Under the top shell of a small camera drone, one part must carry light from lamps on a circuit board to the outer skin, as a ring round the power button and four charge bars, and must also hold the button in place. Take the button's centre as datum, level with the shell's four flat pads, y toward the tail: the pads are 2 mm across at x ±5.9, y 6.2 and -24; the skin has a 13.7 mm hole at the centre and slots 1.9 mm wide, 10.6, 8.4, 6.4 and 5.4 mm long, at y -10.4, -15.8, -21.2 and -26.6, with its outer face 1.5 to 1.9 mm above the pads and the board 3.4 mm below them. The button, 10.9 mm across, slides through the centre, has a 12.9 mm flange whose top lies 1.2 mm below the pads, and hangs on two arms 1.4 mm wide, straight along x ±4, by two eyes, 3.8 mm across with 1.6 mm bores, at x ±4, y -15.6, whose tops lie 0.9 mm below the pads and pull with less than 1 N; yearly need is 100,000.

Light has to reach five openings, and the button has to sit true in one of them, so a single transparent piece does both jobs. SAN is clear, stiff and easy to mould.

A plate 15 by 37 mm joins everything. Its 0.9 mm thickness fills the space between the pads and the button's eyes. From it rise a ring of 13.4 mm and four bars 1.6 mm wide, measured at the foot, each at least 0.15 mm clear of its opening all round. Their tops follow the skin's curve, 0.1 mm below it, so that they don't stand proud. The button's flange lies under all but the outer 0.25 mm of the ring, so the ring's lamps must stand outside the flange, about 8 mm from the centre, and shine in at a slant. The eyes lie under the last 2 mm at each end of the second bar, which will be dimmer there. The button's arms cross under the first bar, 4 mm from its middle on each side, and will dim it there over a width of about 1.4 mm.

The ring's bore is 11.3 mm at the top, which leaves the button 0.2 mm a side there. A flared lead-in at the bottom lets the button enter easily.

Two pegs, 1 mm long and tapering from 1.5 to 1.2 mm, enter the eyes and are cemented there. The pegs and the bore are in the same moulding, but the pegs have 0.05 mm of play a side. They stand 4 mm from the centre line and 15.6 mm from the button's centre, so a twist can move the button by 0.05 × 15.6 / 4 = 0.2 mm, which is the whole gap. The button must therefore be held central in the bore, with 0.15 mm shims round it, until the cement sets. The plate itself is cemented to the pads.

With no draft, the ring, the bars, the bore and the plate's edge would drag in the mould. They have 1°: the ring, the bars and the plate's edge narrow upward, and the bore widens downward from 11.3 mm to 11.4 mm at its lead-in. This moves no face by more than 0.05 mm, and the gap round the ring and bars grows to no more than 0.19 mm at their tops.

The model, in CadQuery:

```python
"""Light guide, placed as in the whole drone: the brief's datum is at x 0, y 13, z 28.1 here. The canopy is the top shell."""

import math
import cadquery as cq

THIN = 0.9
DRAFT = 0.8
CREASE = 14.8
NOSE, TAIL = (-32, -29.6, -26.8), (38.5, 36.4, 33.8)  # y on the centre line, at the crease and at the side
ROOF = [(0, NOSE[0], 30, 28.6, 4.4), (CREASE, NOSE[1], 29, 27.7, 4)]
CHEEK_Z = 21.2
RING_Y, RING_OD, RING_ID = 13, 13.7, 11.3
BARS, BAR_W = [(2.6, 10.6), (-2.8, 8.4), (-8.2, 6.4), (-13.6, 5.4)], 1.9  # y, length
GUIDE_Z, GUIDE_W, GUIDE_Y = 27.2, 15, (-16, 21)
PEG_X = 4
PEG_Y = -2.6
PEG_D = 1.5
BOARD_T = 0.8
FLIGHT_Z = 23.9
FLIGHT_TOP = FLIGHT_Z + BOARD_T
SWITCH_H = 1.5
BUTTON_Z = FLIGHT_TOP + SWITCH_H
SLOPE = math.tan(math.radians(DRAFT))
GUIDE_DRAFT = 1  # of the light guide's own faces, so that the stiff SAN doesn't drag in the mould
GUIDE_SLOPE = math.tan(math.radians(GUIDE_DRAFT))


def pad(width, span, radius, z):
    """A rounded rectangle about the centre line, from span[0] to span[1] in y."""
    return (
        cq.Workplane("XY", origin=(0, (span[0] + span[1]) / 2, z))
        .sketch()
        .rect(width, span[1] - span[0])
        .vertices()
        .fillet(radius)
        .finalize()
    )


def roof_profile(k, side):
    """The canopy's outline from the side at one section: upright nose, round brow, arched roof."""
    x, front, top, ends, brow = ROOF[k]
    back, base = TAIL[0] + 2, 19
    lean = (ends - CHEEK_Z) * SLOPE * 1.5
    profile = (
        cq.Workplane("YZ", origin=(side * x, 0, 0))
        .moveTo(back, ends - 0.3)
        .lineTo(back, base)
        .lineTo(front - (CHEEK_Z - base) * SLOPE * 1.5, base)
        .lineTo(front + lean, ends)
        .threePointArc(((front + back) / 2, top), (back, ends - 0.3))
        .close()
    )
    return profile.val().fillet2D(brow, profile.vertices(">Z").vals())


def roof():
    """The crowned middle of the canopy as a solid."""
    return cq.Workplane(obj=cq.Solid.makeLoft([roof_profile(1, -1), roof_profile(0, 1), roof_profile(1, 1)]))


def lamp_windows(grow, height):
    """The ring round the button and the four bars of the charge gauge."""
    z = GUIDE_Z + 0.5
    lamps = (
        cq.Workplane("XY", origin=(0, RING_Y, z))
        .circle(RING_OD / 2 + grow)
        .extrude(height, taper=GUIDE_DRAFT)
    )
    for y, length in BARS:
        lamps = lamps.union(
            cq.Workplane("XY", origin=(0, y, z))
            .slot2D(length + 2 * grow, BAR_W + 2 * grow)
            .extrude(height, taper=GUIDE_DRAFT)
        )
    return lamps


# the ring and the bars narrow upward by the draft
part = lamp_windows(-0.15, 4).intersect(roof().translate((0, 0, -0.1)))
part = part.union(pad(GUIDE_W, GUIDE_Y, 1.5, GUIDE_Z).extrude(THIN, taper=GUIDE_DRAFT))

# the bore widens downward by the draft
button = cq.Vector(0, RING_Y, GUIDE_Z)
part = part.cut(cq.Workplane(obj=cq.Solid.makeCone(RING_ID / 2 + 3 * GUIDE_SLOPE, RING_ID / 2, 3, button)))
# lead-in for the button
part = part.cut(cq.Workplane(obj=cq.Solid.makeCone(RING_ID / 2 + 0.3, RING_ID / 2 - 0.1, 0.4, button)))

for side in (-1, 1):
    peg = cq.Solid.makeCone(PEG_D / 2 - 0.15, PEG_D / 2, GUIDE_Z - BUTTON_Z, cq.Vector(side * PEG_X, PEG_Y, BUTTON_Z))
    part = part.union(cq.Workplane(obj=peg))

result = part
```
